Two joints of a robot arm each have a harness that winds and unwinds round the joint's axis like a clock spring, through up to 270°, two shifts a day. I need the core that it winds on.

Datum is the machined face of the link, with the joint's axis as centre. A 2.28 mm steel plate lies on that face and reaches over a 60 hole that the link has round the axis. The plate has two 4.5 holes on a 20 circle; M4 screws come through it from below, with their heads in the link's hole. The braided harness is up to 13.7 thick and may not close to less than a 14 mm radius at its inner side. Its inner end is tied to the core with its middle 18 above the datum. From there the first turn climbs until its middle is 30 above. A cover leaves 52 above the datum. The tie must not be able to slide along. Loads are only the harness's own spring force. 3,000 a year.

The harness rubs on this piece at every move, so I choose acetal: it is slippery and spares the braid. The shape is a plain tube, which is quick to turn from rod.

The outside is 28 across. Even pulled tight, the harness then lies at the 14 mm radius that it may have. The top is 46 above the link's face. The highest turn reaches 30 + 6.9 = 37, so it cannot climb over the end, and the cover stays clear.

The bore is 12. Two 5 mm holes go through one side of the wall, at heights 12 and 24. The cable tie enters by one, passes behind the wall and leaves by the other, so it is caught in height and in angle. The 8 mm wall also takes two M4 threads, 9 deep, in its lower end. They are turned 60° away from the tie holes, so that the drillings do not meet. The edges at both ends of the tube have 0.8 chamfers. Sharp mouths on the tie holes would cut into the tie and the braid, just where the tie pulls the braid against the wall. So the outer mouths have a 0.5 chamfer above and below, where the tie bends; on the round wall it narrows to 0.2 at the sides. The inner mouths are deburred.

CAD program (FreeCAD, mm):

```python
"""Loop drum."""

import math

import FreeCAD as App
import Part
from FreeCAD import Vector

SHEET = 2.28
PITCH = 0.7  # M4
DRILL_POINT = 140  # angle of the mill's drills


def polar(radius, angle):
    return radius * math.cos(math.radians(angle)), radius * math.sin(math.radians(angle))


def ring(count, diameter, start=0):
    return [polar(diameter / 2, start + 360 * k / count) for k in range(count)]


def tie_hole(z):
    """A hole for the tie along x, with its chamfered mouth."""
    floor, outside = DRUM_BORE / 2 - 2, LOOP_DRUM / 2 + 1
    r = TIE_HOLE / 2 + TIE_MOUTH
    hole = Part.makeCylinder(TIE_HOLE / 2, outside - floor, Vector(floor, 0, z), Vector(1, 0, 0))
    mouth = Part.makeCone(0, r + 1, r + 1, Vector(LOOP_DRUM / 2 - r, 0, z), Vector(1, 0, 0))
    return [hole, mouth]


def tapped_hole(x, y):
    """A threaded hole from the lower end upward, with the drill that goes first."""
    d, length = DRUM_SCREW
    depth = math.ceil(length - SHEET + 1.5 * PITCH)
    drill, deep = round(d - PITCH, 1), depth + 2 * PITCH
    point = drill / 2 / math.tan(math.radians(DRILL_POINT / 2))
    return [
        Part.makeCylinder(d / 2, depth, Vector(x, y, SHEET)),
        Part.makeCylinder(drill / 2, deep - depth, Vector(x, y, SHEET + depth)),
        Part.makeCone(drill / 2, 0, point, Vector(x, y, SHEET + deep)),
    ]


LOOP_DRUM, DRUM_BORE, DRUM_CIRCLE, DRUM_TOP, TIE_HOLE = 28, 12, 20, 46, 5  # round the drum, the harness cannot close to less than its least radius
DRUM_TIE = (21, -60, 18)
DRUM_SCREW = (4, 10)  # diameter, length
DRUM_EDGE = 0.8
TIE_MOUTH = 0.5  # chamfer that spares the tie and the braid

# The turned drum, chamfered at both ends inside and out
drum = Part.makeCylinder(LOOP_DRUM / 2, DRUM_TOP - SHEET, Vector(0, 0, SHEET))
drum = drum.cut(Part.makeCylinder(DRUM_BORE / 2, DRUM_TOP, Vector(0, 0, 0)))
drum = drum.makeChamfer(DRUM_EDGE, [e for e in drum.Edges if isinstance(e.Curve, Part.Circle)])

cuts = []
for z in (DRUM_TIE[2] - 6, DRUM_TIE[2] + 6):
    cuts += tie_hole(z)
for x, y in ring(2, DRUM_CIRCLE, start=-DRUM_TIE[1]):
    cuts += tapped_hole(x, y)

result = drum.cut(cuts).removeSplitter()
Part.show(result)
```
